At the foot of a printer's mast, one part ties two posts together and carries the lift's gear motor. Datum: the gearbox's axis and face; the shaft points at the posts.

- Posts: 40 mm square, axes 110 mm to either side and 30 mm in front of the gearbox's face, inner faces exactly 180 mm apart. They accept M6 slot nuts.
- Deck: 45 mm below, with M5 clearance holes 50 mm to either side, 5 mm in front of the gearbox's face.
- Gearbox: 60 mm flange, pilot 50, M5 on a 49.5 mm square; 2.7 kg with its motor.
- The pulley starts 12.5 mm in front of the face. The belt, at 30 mm, pulls up with 600 N.
- An M12 sensor, 62 mm to the wall side and 25 mm up.
- A belt guard with two M4 screws, 42 mm to the wall side, 25 mm up and down.
- An M4 earth point, 75 mm to the other side, 22 mm down.
- 300 a year.

Posts, deck and gearbox all meet here, so a single upright plate serves: 260 x 90 mm, standing on the deck and lying across both posts. It is 10 mm thick, which fills the space between gearbox and posts, leaves 2.5 mm to the pulley and takes M5 threads in its lower edge.

The exact 180 mm between the posts can't come from screws in clearance holes. Two 5 mm dowels 175 mm apart do it: their outer sides are 180 mm apart, and the posts are drawn against them.

The belt's 600 N at 30 mm tries to tilt the plate with 18 N m. Two rows of M6 screws, 50 mm apart, take that with about 180 N a screw, and the two deck screws help.

The blank is laser-cut from 6061-T6. The gearbox's pilot seat is bored, since it centres the shaft, and the dowel holes, threads and remaining holes follow in a jig.

The model, in OpenSCAD:

```openscad
// Foot plate. Ties the uprights at the deck and carries the scan gearbox.
//
// The gearbox's axis is the z axis and its shaft points to +z, at the uprights; y is up, and the wall lies toward -x.

$fn = 96;
eps = 0.01;

BOTH = [-1, 1];
PITCH_M5 = 0.8;  // ISO metric coarse
CLEAR_M5 = 5.5;  // ISO 273 medium
CLEAR_M6 = 6.6;
FLANGE60 = [60, 49.5, 50];  // 60 mm servo flange: bolt circle 70
SENSOR_HOLE = 12.5;  // M12 barrel
MOUNT_T = 10;
PROFILE = 40;
MAST_SPAN = 220;
TIE_L = MAST_SPAN + PROFILE;
TIE_PIN = 5;  // two dowels bear on the uprights' inner faces, and so set the distance between them
TIE_PINS = MAST_SPAN - PROFILE - TIE_PIN;
FOOT_PLATE_H = 90;
FOOT_PLATE_ROWS = 50;
FOOT_PLATE_SCREWS = 100;
HOME_AT = [0, 62, 25];
NIP_SCREWS = [42, 50];
MAST_EARTH = [0, -75, -22];

function four(spread_x, spread_y) =
    [for (x = BOTH, y = BOTH) [x * spread_x / 2, y * spread_y / 2]];

module holes(spots, d) {
    for (p = spots)
        translate(p) circle(d = d);
}

// A rectangle with round corners.
module slab(w, h, r) {
    offset(r = r) square([w - 2 * r, h - 2 * r], center = true);
}

// Blind thread along +z, with the tap drill's run and point below it.
module tapped(d, pitch, depth) {
    core = d - pitch;
    drilled = depth + 3 * pitch;
    rotate_extrude()
        polygon([
            [0, -eps],
            [d / 2, -eps],
            [d / 2, depth],
            [core / 2, depth],
            [core / 2, drilled],
            [0, drilled + 0.3 * core]
        ]);
}

// Pilot bore and screw holes for a 60 mm flange that bears on z = 0.
module gearbox_seat() {
    circle(d = FLANGE60[2]);
    holes(four(FLANGE60[1], FLANGE60[1]), CLEAR_M5);
}

// Lead-in of the pilot bore, 0.5 mm at 45 degrees.
module pilot_chamfer() {
    r = FLANGE60[2] / 2;
    translate([0, 0, -eps])
        cylinder(h = 0.5 + 2 * eps, r1 = r + 0.5 + eps, r2 = r - eps);
}

difference() {
    linear_extrude(MOUNT_T)
        difference() {
            slab(TIE_L, FOOT_PLATE_H, 2);
            gearbox_seat();
            holes(four(MAST_SPAN, FOOT_PLATE_ROWS), CLEAR_M6);
            holes([for (s = BOTH) [s * TIE_PINS / 2, 0]], TIE_PIN);
            holes([[-HOME_AT[1], HOME_AT[2]]], SENSOR_HOLE);
            holes([[-MAST_EARTH[1], MAST_EARTH[2]]], 4);
            holes([for (s = BOTH) [-NIP_SCREWS[0], s * NIP_SCREWS[1] / 2]], 4);
        }
    pilot_chamfer();
    for (s = BOTH)
        translate([s * FOOT_PLATE_SCREWS / 2, -FOOT_PLATE_H / 2, MOUNT_T / 2])
            rotate([-90, 0, 0])
                tapped(5, PITCH_M5, 14);
}
```
